A quarter turn of this piece latches a glass door. All heights are from the pane's front. It turns on a post, 8 mm thick and 9.6 mm high, over a fixed disc of 48 mm diameter and 2 mm height. A 5 mm peg stands 4 mm up from the disc, 14 mm from the axis on the side away from the keeper. A wave washer, 8.4 x 16 mm, 1.6 mm high when free and of 30 N/mm, is held down by a screwed washer on the post's end. The keeper is 16 mm wide, centred 40 mm from the axis, and its back lies 5.5 mm high. Seen from the front, it stands to the right of the axis and is closed below, so the knob latches clockwise, its tongue coming down from above. It presses with up to 20 N, and the knob must not tilt. The outer door leaves 23 mm of height. 3,000 a year, wiped with ethanol.

Glass-filled PA6 is stiff and wears well against steel, and a moulding makes grip, tongue and stops in one piece.

The tongue is 16 mm wide, reaches 46 mm from the axis, and its top lies 5.5 mm high. Its leading edge is bevelled by 1.5 mm, so it wedges under the keeper.

The keeper presses outside the knob, which could tip it. The knob therefore stands on its full 48 mm rim. The wave washer's seat lies 0.6 mm below the post's end, which squeezes the washer by 1 mm to 30 N. Tipping needs 30 × 24 / (39 - 24) = 48 N, over twice the load.

Two ribs inside meet the peg at both ends of the 90° turn. The outer wall is 2.5 mm thick with 1.5° of draft, and ten rounded ribs give grip. At 18 mm high, the knob clears the outer door by 5 mm.

The part in FreeCAD (millimetres):

```python
"""Knob."""

import FreeCAD as App
import Part
from FreeCAD import Vector
from math import asin, cos, degrees, radians, sin, tan

KNOB_X, KNOB_D, KNOB_H, KNOB_WALL, SEAT_T, POST_H, PEG_R, TONGUE_H = 308, 48, 18, 2.5, 2, 9.6, 14, 5.5
KEEPER_X = 348
Z = Vector(0, 0, 1)


def rectangle(w, h, x, z):
    """A rectangular wire, centred on (x, 0) at height z."""
    a, b = w / 2, h / 2
    return Part.makePolygon([Vector(x - a, -b, z), Vector(x + a, -b, z), Vector(x + a, b, z),
                             Vector(x - a, b, z), Vector(x - a, -b, z)])


def slab(w, h, x, z, depth, taper):
    """A rectangle, extruded from height z and narrowing along the way."""
    inset = 2 * abs(depth) * tan(radians(taper))
    return Part.makeLoft([rectangle(w, h, x, z), rectangle(w - inset, h - inset, x, z + depth)], True, True)


def rod(d, z, depth, taper, x=0, y=0):
    """A circle, extruded from height z and narrowing along the way."""
    tip = d / 2 - abs(depth) * tan(radians(taper))
    if depth < 0:
        return Part.makeCone(tip, d / 2, -depth, Vector(x, y, z + depth))
    return Part.makeCone(d / 2, tip, depth, Vector(x, y, z))


def edges_at(part, z):
    return [e for e in part.Edges if abs(e.CenterOfMass.z - z) < 0.01]


def circles_at(part, z):
    """The circular edges at height z, smallest first."""
    circles = [e for e in edges_at(part, z) if isinstance(e.Curve, Part.Circle)]
    return sorted(circles, key=lambda e: e.Curve.Radius)


def turned(profile):
    """A piece revolved about z from (radius, z) points."""
    points = [Vector(x, 0, z) for x, z in profile]
    return Part.Face(Part.makePolygon(points + points[:1])).revolve(Vector(), Z, 360)


r, rib = KNOB_D / 2, degrees(asin(3.45 / PEG_R))
ceiling, hub = KNOB_H - KNOB_WALL, 6.5

knob = rod(KNOB_D, SEAT_T, KNOB_H - SEAT_T, 1.5)
knob = knob.makeFillet(3, edges_at(knob, KNOB_H))

grips = []
for i in range(10):
    a = radians(45 + 30 * i)
    grips.append(rod(5, SEAT_T, KNOB_H - SEAT_T - 4, 1.5, (r - 1.2) * cos(a), (r - 1.2) * sin(a)))
knob = knob.fuse(grips).removeSplitter()

reach = KEEPER_X + 6 - KNOB_X
tongue = Part.makeBox(reach, 16, TONGUE_H - SEAT_T, Vector(0, -8, SEAT_T))
corners = [e for e in tongue.Edges if e.CenterOfMass.x > reach - 0.01 and abs(e.CenterOfMass.y) > 7.99]
knob = knob.fuse(tongue.makeFillet(3, corners)).removeSplitter()

lead_in = Part.Face(Part.makePolygon([
    Vector(r + 2, -8, TONGUE_H - 1.5), Vector(r + 2, -3, TONGUE_H),
    Vector(r + 2, -8, TONGUE_H), Vector(r + 2, -8, TONGUE_H - 1.5)])).extrude(Vector(30, 0, 0))
knob = knob.cut(lead_in)
knob = knob.cut(rod(KNOB_D - 2 * KNOB_WALL, SEAT_T, ceiling - SEAT_T, 1.5))

ribs = [slab(14, 2, 15.5, KNOB_H - 2, 5 - KNOB_H, 0.5).rotated(Vector(), Z, a) for a in (180 + rib, 90 - rib)]
knob = knob.fuse(ribs).removeSplitter()
knob = knob.fuse(turned([(4.15, SEAT_T + 0.3), (6.3, SEAT_T + 0.3), (6.4, hub), (10.6, hub),
                         (10.9, KNOB_H - 2), (4.15, KNOB_H - 2)])).removeSplitter()
knob = knob.cut(rod(17.4, KNOB_H, POST_H - 0.6 - KNOB_H, 1)).removeSplitter()

knob = knob.makeFillet(KNOB_WALL / 2, edges_at(knob, ceiling))
knob = knob.makeFillet(KNOB_WALL / 2, circles_at(knob, hub)[:1])
knob = knob.makeFillet(0.5, circles_at(knob, POST_H - 0.6)[-1:])   # as large as the wave washer's seat allows

result = knob
Part.show(result)
```
